Each main pole of a DC motor is a 209 mm stack of steel sheets, and this bar runs through it to take the screws that hold the pole to the yoke. The window in the sheets is 12.85 mm radially by 16.03 mm across, centred 80.5 mm from the motor's axis; two M8 screws come in radially from outside, 64 mm either side of the stack's middle, and end 75.2 mm from the axis. The armature pulls the pole inward with about 3 kN spread along its length, the end sheets must be tied to the bar without anything standing proud of them, and 1,600 bars are needed a year.

Threads cut across a stack of thin sheets would hold poorly, so solid steel takes the screws. Bright flat bar of 15.875 × 12.7 mm, ordered with its edges rounded by 1 mm, fits the window as delivered. It only has to be sawn and tapped, and S235 welds well to the sheets.

The length is 207.1 mm, which leaves each end 0.95 mm below the face of the stack. The weld to the end sheet lies in that recess.

Two M8 holes go right through, 128 mm apart. The screws engage 11.6 mm, nearly one and a half diameters. The 3 kN pull is 14 N/mm, and the 39.5 mm overhang beyond each screw gives 11 N·m. Across the threaded hole, where 7.9 mm of width remains, that is 52 MPa, low for this steel.

The part in FreeCAD (millimetres):

```python
"""Pole bar. The origin is the bar's middle, 80.5 mm from the motor's axis; x points radially outward and z runs along the stack."""

import FreeCAD as App
import Part
from FreeCAD import Vector

FIN_PITCH = 16
POLE_SHEETS, POLE_SHEET_T, POLE_CORNER = 110, 1.9, 1
POLE_L = POLE_SHEETS * POLE_SHEET_T
POLE_SCREWS = (-4 * FIN_PITCH, 4 * FIN_PITCH)
POLE_BAR_W = 15.875
POLE_BAR_H = 12.7
POLE_BAR_L = POLE_L - POLE_SHEET_T  # its welds lie sunk in the end sheets

bar = Part.makeBox(
    POLE_BAR_H, POLE_BAR_W, POLE_BAR_L,
    Vector(-POLE_BAR_H / 2, -POLE_BAR_W / 2, -POLE_BAR_L / 2),
)
long_edges = [e for e in bar.Edges if abs(e.Length - POLE_BAR_L) < 1e-6]
bar = bar.makeFillet(POLE_CORNER, long_edges)

# M8 right through the bar; a thread is plain at its major diameter
POLE_BAR_HOLES = [
    Part.makeCylinder(8 / 2, POLE_BAR_H + 2, Vector(POLE_BAR_H / 2 + 1, 0, z), Vector(-1, 0, 0))
    for z in POLE_SCREWS
]

result = bar.cut(POLE_BAR_HOLES)
Part.show(result)
```
